Until a gripper is fitted, this robot's right arm ends in a fixed, closed hand that pushes doors and steadies boxes. It hangs from a flat flange 54 mm across and 8 mm thick, through which four M5 x 16 screws come down on a 31.5 mm circle. It should look like a person's right fist with the palm toward the body, be no longer than 200 mm, and stand 7 kg of push at the fingertips. It is used indoors, and we need 120 a year.

A fist has undercuts between every finger, so a mould would need slides for 120 pieces a year. Powder printing in PA12 makes it in one piece and allows it to be hollow.

The hand is about 174 mm long. The palm is a shell with 2.5 mm walls, which thin to about 1.9 mm at the thumb's and the little finger's edges, 35 mm below the flange; the push bends it there with under 3 MPa, and PA12 bears over 40. The first bones of the four fingers are hollowed too, opening into the palm. An 18 mm hole in the top lets the loose powder out.

The top is 11 mm thick, to hold four threaded inserts melted into 6 mm holes, 9.5 mm deep. A 69 N push at the fingertips makes 12 N m at the flange; shared by two inserts 22 mm from the other pair, that pulls each with about 270 N. Plain threads in nylon would wear each time a gripper is swapped. The finger edges are rounded 5 mm, so they do not mark what they push.

The part in FreeCAD (millimetres):

```python
"""Right hand."""

import math
import FreeCAD as App
import Part
from FreeCAD import Vector

X, Y, Z = Vector(1, 0, 0), Vector(0, 1, 0), Vector(0, 0, 1)


def sin(degrees):
    return math.sin(math.radians(degrees))


def cos(degrees):
    return math.cos(math.radians(degrees))


def polar(radius, angle, centre=(0, 0)):
    return centre[0] + radius * cos(angle), centre[1] + radius * sin(angle)


SHELL = 2.5
HAND_FLANGE_T = 8
SCREW_D, SCREW_LENGTH = 5, 16
HAND_SCREWS = [polar(31.5 / 2, a) for a in range(45, 360, 90)]  # ISO 9409-1-31.5-4-M5 circle
PALM_ROWS = [(-112, 2, 27, -40, 40, 3.5, 3.5), (-95, -12, 29, -43, 43, 3.2, 3.2), (-60, -25, 29, -41, 41, 2.6, 2.6), (-22, -24, 25, -29, 29, 2.2, 2.2), (0, -27, 27, -27, 27, 2, 2)]
FINGER, FINGER_W = [(14, -102, 12), (10, -150, 11.5), (-16, -163, 10.5), (-27, -138, 9)], 18.5  # x, z and radius of each knuckle
FINGERS = [(-29, 3), (-9.7, 0), (9.7, 2), (29, 9)]  # y, and how much shorter
THUMB = [(-8, -24, -48, 15), (-20, -42, -86, 12), (-24, -40, -116, 9.5)]


def outline(corners):
    """A face in the XZ plane from corners (x, z) or (x, z, radius)."""
    points, turns = [Vector(c[0], 0, c[1]) for c in corners], []
    for k, corner in enumerate(corners):
        here = points[k]
        if len(corner) == 2:
            turns.append([here])
            continue
        back = (points[k - 1] - here).normalize()
        on = (points[(k + 1) % len(points)] - here).normalize()
        half = math.acos(back.dot(on)) / 2
        run = corner[2] / math.tan(half)
        turns.append([here + back * run, here + (back + on).normalize() * (corner[2] / math.sin(half) - corner[2]), here + on * run])
    edges = []
    for turn, following in zip(turns, turns[1:] + turns[:1]):
        if len(turn) == 3:
            edges.append(Part.Arc(*turn).toShape())
        edges.append(Part.LineSegment(turn[-1], following[0]).toShape())
    return Part.Face(Part.Wire(edges))


def lever(a, b, start, end):
    """Two circles (x, z, radius) and their common tangents, from start to end along Y."""
    heading = math.degrees(math.atan2(b[1] - a[1], b[0] - a[0]))
    spread = math.degrees(math.acos((a[2] - b[2]) / math.dist(a[:2], b[:2])))

    def on_circle(circle, turn):
        x, z = polar(circle[2], heading + turn, circle)
        return Vector(x, start, z)

    tail = [on_circle(a, t) for t in (spread, 180, -spread)]
    tip = [on_circle(b, t) for t in (-spread, 0, spread)]
    wire = Part.Wire([
        Part.Arc(*tail).toShape(),
        Part.LineSegment(tail[2], tip[0]).toShape(),
        Part.Arc(*tip).toShape(),
        Part.LineSegment(tip[2], tail[0]).toShape(),
    ])
    return Part.Face(wire).extrude(Y * (end - start))


def spline(points, first, last):
    """A cubic spline through the points, one unit of parameter apart, with the given end derivatives."""
    n = len(points) - 1
    factors, terms = [0], [first]
    for i in range(1, n):
        factor = 1 / (4 - factors[-1])
        terms.append(((points[i + 1] - points[i - 1]) * 3 - terms[-1]) * factor)
        factors.append(factor)
    slopes = [last]
    for term, factor in zip(terms[::-1], factors[::-1]):
        slopes.append(term - slopes[-1] * factor)
    slopes = slopes[::-1]
    after = [p + m * (1 / 3) for p, m in zip(points, slopes)]
    before = [p - m * (1 / 3) for p, m in zip(points, slopes)]
    poles = [points[0], after[0]] + [after[i] * 2 - before[i + 1] for i in range(1, n)] + [before[n], points[n]]
    curve = Part.BSplineCurve()
    curve.buildFromPolesMultsKnots(poles, [4] + [1] * (n - 1) + [4], [float(i) for i in range(n + 1)], False, 3)
    return curve.toShape()


def section(z, u0, u1, v0, v1, low, high):
    """A superellipse in two halves. low, high: how full each is, from 2 (an ellipse) to 6 (nearly square)."""
    widest, halves = (v0 + v1) / 2, []
    for way, reach, power in ((1, v1 - widest, high), (-1, v0 - widest, low)):
        points = []
        for angle in range(0, 181, 10):
            radius = (abs(cos(angle)) ** power + abs(sin(angle)) ** power) ** (-1 / power)
            points.append(Vector((u0 + u1) / 2 + way * (u1 - u0) / 2 * radius * cos(angle), widest + reach * radius * sin(angle), z))
        rise = Y * (reach * math.radians(10))
        halves.append(spline(points, rise, rise * -1))
    return Part.Wire(halves)


def even(rows, count=18):
    """Rows at even steps, on curves that pass through the given ones and never overshoot them."""
    steps = [math.hypot(b[0] - a[0], max(abs(v - u) for u, v in zip(a[1:5], b[1:5]))) for a, b in zip(rows, rows[1:])]
    rates = [[(v - u) / h for u, v in zip(a, b)] for a, b, h in zip(rows, rows[1:], steps)]
    slopes = [rates[0], *([2 * p * q / (p + q) if p * q > 0 else 0 for p, q in zip(a, b)] for a, b in zip(rates, rates[1:])), rates[-1]]
    for i in range(count):
        s, k = i * sum(steps) / (count - 1), 0
        while k < len(steps) - 1 and s > steps[k]:
            s, k = s - steps[k], k + 1
        t, h = s / steps[k], steps[k]
        yield [(1 + 2 * t) * (1 - t) ** 2 * a + t * (1 - t) ** 2 * h * p + t * t * (3 - 2 * t) * b + t * t * (t - 1) * h * q
               for a, b, p, q in zip(rows[k], rows[k + 1], slopes[k], slopes[k + 1])]


def flowing(rows):
    """A loft through sections across Z."""
    return Part.makeLoft([section(*row) for row in even(rows)], True, False, False, 8)


def make_left_hand():
    """The fixed hand, with its fingers curled."""
    bones = []
    for k, (a, b) in enumerate(zip(FINGER, FINGER[1:])):
        bone = lever((*a[:2], a[2] - 0.7), b, k * 0.6 - FINGER_W / 2, FINGER_W / 2 - k * 0.6)
        bones.append(bone.makeFillet(5, [e for e in bone.Edges if e.BoundBox.YLength < 0.1]))
    finger = bones[0]
    for bone in bones[1:]:
        finger = finger.fuse(bone).removeSplitter()

    part = flowing(PALM_ROWS)
    part = part.fuse([finger.translated(Vector(0, y, shorter)) for y, shorter in FINGERS]).removeSplitter()
    for k, (a, b) in enumerate(zip(THUMB, THUMB[1:])):
        run = Vector(*b[:3]) - Vector(*a[:3])
        r0, r1 = a[3] - k, b[3]
        profile = outline([(0, -r0), (r0, -r0, r0 * 0.8), (r1, run.Length + r1, r1 * 0.8), (0, run.Length + r1)])
        bone = profile.revolve(Vector(0, 0, 0), Z, 360)
        side = run.cross(Y - X)  # towards the palm
        bone.Placement = App.Placement(Vector(*a[:3]), App.Rotation(side, run.cross(side), run))
        part = part.fuse(bone).removeSplitter()

    hollow = [(min(z, -11), x0 + SHELL + (z == 0) * 2, x1 - SHELL - (z == 0) * 2, y0 + SHELL, y1 - SHELL, *full) for z, x0, x1, y0, y1, *full in PALM_ROWS[1:]]
    part = part.cut(flowing(hollow))
    for y, shorter in FINGERS:
        a, b = [(x, z + shorter, r - 3.7) for x, z, r in FINGER[:2]]
        part = part.cut(lever(a, b, y - FINGER_W / 2 + 3, y + FINGER_W / 2 - 3))

    holes = [Part.makeCylinder((SCREW_D + 1) / 2, SCREW_LENGTH - HAND_FLANGE_T + 1.5, Vector(x, y, 0), Z * -1) for x, y in HAND_SCREWS]
    holes.append(Part.makeCylinder(18 / 2, 14, Vector(0, 0, 0), Z * -1))
    return part.cut(holes)


def make_right_hand():
    return make_left_hand().mirror(Vector(0, 0, 0), X)


result = make_right_hand()
Part.show(result)
```
